This shell closes the front of a mannequin's waist. Datum: the figure's upright axis at the skirt's upper edge; x sideways, y backward, z up.

- At z = 0 it continues the skirt, 280 mm wide and 92 mm forward of the axis. At z = 199 it meets the chest, about 288 mm wide and 112 mm forward. Between them the waist should narrow like a body's.
- A back shell meets it at y = 0.
- It is carried by a 2 mm steel plate whose front face is at y = 17.5. The plate has 9 mm holes at x = ±95, z = 30 and 173. Screws of 4.2 mm come from behind, through the back shell, which has matching 9 mm recesses.
- A 35 mm square tube comes out forward at x = 0, z = 58.
- It bears only its own weight and passing knocks.
- White, visible from 0.5 m; 60 a year.

At 60 a year, a mould for a shell of this size would cost more than the shells, so it is sintered from PA12 powder, then smoothed and painted.

The wall is 2 mm. The outline starts flush with the skirt, draws in to 248 mm wide 68 mm higher up, and opens again to the chest, where a 0.2 mm seam is left. Top and bottom stay open, since the neighbours close them.

Four posts run back from the front skin to the steel plate. Each ends in a 12 mm shoulder that stands on the plate and an 8 mm pilot that goes through it, 2 mm into the back shell's recess. One set of screws thus holds both shells. Printed posts can stray by 0.7 mm from each other, so an 8 mm pilot in a 9 mm hole still enters. Each has a 3.3 mm hole for its 4.2 mm screw.

The square tube passes a 37 mm opening, 1 mm clear on each side.

The part in build123d (millimetres):

```python
"""Front waist. Heights count from the floor: the skirt's upper edge, z = 0 in the brief, is at WAIST."""

import math
from collections import namedtuple
from functools import cache
from build123d import *

WALL = 2
WAIST = 1032
CHEST = 1231
SIDE = 145
TORSO = ((1015, -144, 144, -94, 94, 2.4), (WAIST, -140, 140, -92, 92, 2.4), (1100, -124, 124, -86, 81, 2.5), (1160, -131, 131, -94, 84, 2.6),
         (1215, -141, 141, -108, 92, 2.8), (1262, -150, 150, -118, 98, 2.9), (1325, -158, 158, -102, 98, 3), (1372, -160, 160, -74, 85, 3),
         (1396, -152, 152, -59, 73, 2.8), (1408, -122, 122, -52, 68, 2.6), (1420, -76, 76, -44, 62, 2.2), (1426, -44, 44, -30, 46, 2))
BOX = 35
BACK = BOX / 2
TORSO_PLATE_T = 2
BOSS_X = 95
WAIST_BOSSES = (1062, 1205)
BOSS_PILOT_D, BOSS_SCREW_HOLE = 8, 5  # pilots and screws have room for prints that stray by 0.7 from boss to boss
MOUNT_Z = 1090
CLEARANCE = {3: 3.4, 4: 4.5, 5: 5.5, 6: 6.6, 8: 9, 10: 11, 12: 14}
Y = Vector(0, 1, 0)
CUT, KEEP = Mode.SUBTRACT, Mode.INTERSECT
Bore = namedtuple("Bore", "at along d depth tap thread sink flat ream", defaults=(0, 0, 0, False, False))


def drill(bores):
    """Drills the part in hand."""
    tools = []
    for b in bores:
        r, tip = b.d / 2, 0 if b.flat else 0.3 * b.d
        mouth = ([(b.tap / 2, -0.6), (b.tap / 2, b.thread), (r, b.thread)] if b.tap else
                 [(b.sink / 2 + 8, -8), (r, b.sink / 2 - r)] if b.sink else [(r, -0.6)])
        profile = [(0, mouth[0][1]), *mouth, (r, b.depth), (0, b.depth + tip)]
        tool = Solid.revolve(Face(Wire.make_polygon([(u, 0, v) for u, v in profile])), 360, Axis.Z)
        tools.append(Plane(b.at, z_dir=b.along) * tool.rotate(Axis.Z, 37))
    add(tools, mode=CUT, clean=False)


def block(x0, x1, y0, y1, z0, z1):
    return Solid.make_box(x1 - x0, y1 - y0, z1 - z0, Plane((x0, y0, z0)))


def rod(d, start, end):
    way = Vector(end) - Vector(start)
    return Solid.make_cylinder(d / 2, way.length, Plane(start, z_dir=way))


def fair(rows, count):
    """Rows at even steps, on curves that pass through the given ones and never overshoot them."""
    steps = [math.hypot(b[0] - a[0], max(abs(v - u) for u, v in zip(a[1:5], b[1:5]))) for a, b in zip(rows, rows[1:])]
    rates = [[(v - u) / h for u, v in zip(a, b)] for a, b, h in zip(rows, rows[1:], steps)]
    slopes = [rates[0], *([2 * p * q / (p + q) if p * q > 0 else 0 for p, q in zip(a, b)] for a, b in zip(rates, rates[1:])), rates[-1]]
    out = []
    for i in range(count):
        s, k = i * sum(steps) / (count - 1), 0
        while k < len(steps) - 1 and s > steps[k]:
            s, k = s - steps[k], k + 1
        t, h = s / steps[k], steps[k]
        out.append([(1 + 2 * t) * (1 - t) ** 2 * a + t * (1 - t) ** 2 * h * p + t * t * (3 - 2 * t) * b + t * t * (t - 1) * h * q
                    for a, b, p, q in zip(rows[k], rows[k + 1], slopes[k], slopes[k + 1])])
    return out


def ring(z, x0, x1, y0, y1, n, egg, count=24):
    """Points round one section. n: 2 an ellipse, 4 nearly square; egg: how much wider it is toward +y."""
    points = []
    for k in range(count):
        turn = 2 * math.pi * (k + 4.5) / count + math.pi / 2
        u, v = math.cos(turn), math.sin(turn)
        r = (abs(u) ** n + abs(v) ** n) ** (-1 / n)
        points.append(Vector((x0 + x1) / 2 + (x1 - x0) / 2 * r * u * (1 + egg * r * v), (y0 + y1) / 2 + (y1 - y0) / 2 * r * v, z))
    return points


def hoop(points):
    """A closed curve through the points, as smooth where it closes as anywhere else."""
    slope = lambda j: sum(((points[j + k] - points[j - k]) * -3 * (math.sqrt(3) - 2) ** k for k in range(1, 10)), Vector())
    return Wire([Edge.make_spline(points, [slope(0), slope(-1)], periodic=True, parameters=list(range(len(points) + 1)), scale=False)])


@cache
def body(rows, wall=0.0, count=16):
    """A smooth solid up Z through rows (z, x0, x1, y0, y1, n, egg). With wall: the surface that far inside it (outside, if negative)."""
    grid = [ring(*row) for row in fair([(*row, 0)[:7] for row in rows], count)]
    sections = []
    for k, points in enumerate(grid):
        below, above = grid[max(k - 1, 0)], grid[min(k + 1, count - 1)]
        normals = [(points[(j + 1) % len(points)] - points[j - 1]).cross(above[j] - below[j]).normalized() for j in range(len(points))]
        moved = [p - n * wall for p, n in zip(points, normals)]
        if k in (0, count - 1):
            level = sum(p.Z for p in moved) / len(moved)
            moved = [Vector(p.X, p.Y, level) for p in moved]
        sections.append(hoop(moved))
    return Solid.make_loft(sections)


def join(*shapes, mode=Mode.ADD):
    """Adds sculpted bodies to the part in hand, one after the other."""
    for shape in shapes:
        add(shape, mode=mode, clean=False)


def cut(*shapes):
    join(*shapes, mode=CUT)


def common(first, *others):
    with BuildPart() as part:
        join(first)
        join(*others, mode=KEEP)
    return part.part


def torso_half(side, z0, z1, bosses, pads=(), trim=()):
    """The front (-1) or back (1) shell between two heights. Its bosses meet on the torso plate, where a pilot locates them."""
    near, far = sorted((side * 0.1, side * 200))
    plate = BACK + TORSO_PLATE_T
    spots = [(s * BOSS_X, z) for s in (-1, 1) for z in bosses]
    with BuildPart() as room:
        join(common(body(TORSO, WALL, 28), block(WALL - SIDE, SIDE - WALL, near - 1, far + 1, z0 - 1, z1 + 1)))
        add([*(rod(13, (x, -150, z), (x, 5, z)) if side < 0 else rod(15, (x, plate, z), (x, 150, z)) for x, z in spots), *pads], mode=CUT, clean=False)
    with BuildPart() as part:
        join(common(body(TORSO, 0, 28), block(-SIDE, SIDE, near, far, z0, z1)), *trim)
        cut(room.part)
        if side < 0:
            add([rod(d, (x, -1, z), (x, end, z)) for x, z in spots for d, end in ((12, BACK), (BOSS_PILOT_D, plate + 2))], clean=False)
            drill([Bore((x, plate + 2, z), -Y, 3.3, 18, flat=True) for x, z in spots])
        else:
            drill([b for x, z in spots for b in (Bore((x, plate, z), Y, CLEARANCE[BOSS_PILOT_D], 2.3, flat=True), Bore((x, plate, z), Y, BOSS_SCREW_HOLE, 8),
                                                   Bore((x, 150, z), -Y, 10, 150 - plate - 7.2, flat=True))])
    return part.part


half = BOX / 2 + 1
with BuildPart() as part:
    join(torso_half(-1, WAIST, CHEST - 0.2, WAIST_BOSSES))
    cut(block(-half, half, -150, -40, MOUNT_Z - half, MOUNT_Z + half))

result = part.part
```
